To thread a wire cutting machine, 0.18 mm molybdenum wire is pushed by hand through a hollow, earthed iron arm, from the work tank to the wire drum behind, and needs a guide all the way. The guide lies in 6.1 mm holes of two posts 645 mm apart; measured back from the front post, a funnel with a 5.9 mm socket is pushed onto its front end from -31 to -15 mm, a drip tray's front edge passes below at 873 mm, 5 mm under the axis, and a baffle hangs 13 mm over the axis at 955 mm. Afterwards the wire runs through it at 11.5 m/s, live at up to 100 V, wet, and up to 0.8 mm off the axis, and must not touch it; 300 machines a year.

The guide must lead a limp wire nearly a metre, and then stay out of its way and keep it from the iron. I saw it from glass-epoxy tube, 6 mm outside and 4 mm inside. The laminate insulates, even when wet, and is stiff enough to need only the two posts. It needs no other machining.

The outside fits the posts' 6.1 mm holes with room for adhesive, and is 0.1 mm over the funnel's socket, so that the funnel grips. The bore leaves the running wire 2 - 0.8 - 0.09 = 1.1 mm clear.

The length is 970 mm, from 31 mm before the front post to 939 mm behind it. The rear end thus lies 66 mm inside the drip tray, so what runs out of the tube is caught, and it stops 16 mm before the baffle. Over the tray's edge it has 2 mm to spare.

The part in CadQuery (millimetres):

```python
"""Threading tube. z runs back from its front end, which lies 31 mm before the front post."""

import cadquery as cq

inside = 4
outside = 6
high = 970

ring = cq.Workplane("XY").circle(outside / 2).circle(inside / 2).extrude(high)

result = ring
```
